At the top of an oil diffusion pump's vapour tube, a head must let the vapour out sideways into the highest ring jet and support the cap that turns it downward. Taking heights from the end of the 50.8 mm tube, which carries the head, the cap rests at 28 mm; it has a 31.6 mm register 8 mm deep, then a cone that opens to 71 mm, 37 mm below its seat. An M6 tie rod passes up the middle, and its nuts hold cap and head down, finger tight, if air rushes in. The throat between head and cap is to be about 1.7 mm; the head works in silicone oil vapour at 240 °C under vacuum, and production is 300 a year.

The head steps down from the 50.8 mm tube to a narrow neck, all round one axis, so I spin it from 1 mm 304 stainless with 3 mm corner radii on the chuck side.

The foot is a socket of 51 mm bore that laps the tube by 9 mm for the weld. The bend above it ends just where the tube stops, so the tube's edge does not ride up on the curve.

The shoulder then runs in to a neck 31 mm outside, which centres the cap with 0.3 mm a side. Shoulder and cap leave 1.7 mm between them at a mean radius of 26.5 mm, or about 276 mm². Nine 8 mm holes in the neck give 452 mm², so the throat governs the flow. The holes start 2.5 mm below the cap's register and are drilled after spinning, in an indexing jig.

The flat top takes the push of the nuts through the cap. Its 6.6 mm hole passes the tie rod.

The model, in build123d:

```python
"""Jet head; z = 0 is the underside of its flat top, 27 mm above the end of the tube."""

from build123d import *

SHEET = 1
ROD_HOLE = 6.6
HEAD_NECK = 14.5
SHOULDER = 14
HEAD_SHOULDER = 11
HEAD_HOLES = 9
JET_HOLE = 8
JET_HOLE_Z = -13.5
SPIN_R = 3


def nozzle(opening, neck, shoulder=SHOULDER):
    """Top of a jet: seat, pierced neck, and the shoulder that is the inner wall of the throat."""
    return [(opening, 0), (neck, 0), (neck, -20), (neck + shoulder, -25)]


JET_HEAD = [*nozzle(ROD_HOLE / 2, HEAD_NECK, HEAD_SHOULDER), (HEAD_NECK + HEAD_SHOULDER, -36)]


def radial(angle, r, z):
    """A place round the pump's axis, with its z outward and its y up."""
    return Rot(0, 0, angle + 90) * Pos(0, -r, z) * Rot(90, 0, 0)


def ring_of(count, r, z, start=0):
    return [radial(start + 360 * k / count, r, z) for k in range(count)]


def vapour_holes(count, neck):
    return ring_of(count, neck + SHEET, JET_HOLE_Z)


def spun(profile, t=SHEET):
    """Section of a spinning, from its inside profile."""
    with BuildSketch(Plane.XZ) as section:
        with BuildLine():
            FilletPolyline(*profile, radius=SPIN_R)
            offset(amount=t, side=Side.LEFT)
        make_face()
    return section.sketch


profile = JET_HEAD
holes = vapour_holes(HEAD_HOLES, HEAD_NECK)
t = SHEET

with BuildPart() as part:
    revolve(spun(profile, t))
    if holes:
        with Locations(*holes):
            Hole(JET_HOLE / 2, 3 * t)

result = part.part
```
